- One of two jaws that close round a drone's arm tube and carry a compass on a short mast.
- Tube: 40 mm outside, 1.2 mm aluminium wall. Its axis is the datum.
- The mast stands square to the tube on an M5 stud and needs a flat seat between 24 and 30 mm from the axis.
- The stud may not press on the tube.
- Compass: 50 g, its centre about 55 mm from the axis. In a 10 g stop it pushes with 5 N.
- Room: 40 mm to each side of the axis.
- The compass must not be disturbed by magnetic material.
- Outdoors, wet, with constant rotor vibration.
- 240 jaws a year.

The load is only 5 N × 55 mm = 0.27 N m, so grip and a common shape matter more than strength.

Both jaws are the same piece, one turned over. Each has a 3.4 mm clearance hole on one side and an M3 thread on the other, 28.5 mm from the axis, so a screw enters from each side. One program and one stock number cover both.

Each jaw stops 0.5 mm short of the tube's middle. The 1 mm gap lets the screws grip the tube instead of closing the jaws on each other. At 1 kN a screw and a friction of 0.15, the pair holds about 12 N m.

The seat is 29 mm from the axis, which leaves 9 mm of metal over the tube. The M5 hole is blind: it is drilled 7 mm deep and tapped 5.5 mm deep with a bottoming tap, so the stud stops where the thread ends. The drill's point reaches 1.3 mm deeper and still leaves 0.7 mm over the tube. A seat at 26 mm would leave only 6 mm; the same hole would break into the tube's bore, and a thread cut right through would let the stud down onto the tube. Thread locker holds the stud against the rotors' vibration. The jaw is 18 mm wide, and its ears are 5.5 mm thick.

It is milled from 6061, which is not magnetic, then tumbled and anodised.

The part in CadQuery (millimetres):

```python
"""Mast clamp. One half of the clamp; the other is the same, turned over."""

import cadquery as cq

TUBE_D = 40
MAST_CLAMP_H = 29
MAST_CLAMP_Y = 28.5
PITCH = {2: 0.4, 3: 0.5, 4: 0.7, 5: 0.8, 6: 1, 8: 1.25, 10: 1.5, 14: 1.5}  # thread pitches: coarse, except M14's


def mirrored(half):
    return [*half, *[(-x, y) for x, y in reversed(half)]]


CLAMP_GAP = 0.5

clamp = (
    cq.Workplane("YZ")
    .polyline(mirrored([(33, CLAMP_GAP), (33, 6), (24, 6), (24, MAST_CLAMP_H - 2), (22, MAST_CLAMP_H)]))
    .close()
    .extrude(9, both=True)
    .cut(cq.Workplane("YZ").circle(TUBE_D / 2).extrude(10, both=True))
)

clamp = (
    clamp.copyWorkplane(cq.Workplane("XY", origin=(0, 0, 6)))
    .pushPoints([(0, MAST_CLAMP_Y)])
    .hole(3.4, 6)
    .copyWorkplane(cq.Workplane("XY", origin=(0, 0, 6)))
    .pushPoints([(0, -MAST_CLAMP_Y)])
    .hole(3, 6)
)

# the stud's hole is blind, to keep it off the tube
clamp = (
    clamp.copyWorkplane(cq.Workplane("XY", origin=(0, 0, MAST_CLAMP_H)))
    .pushPoints([(0, 0)])
    .cboreHole(5 - PITCH[5], 5, 5.5, 7)
)

result = clamp
```
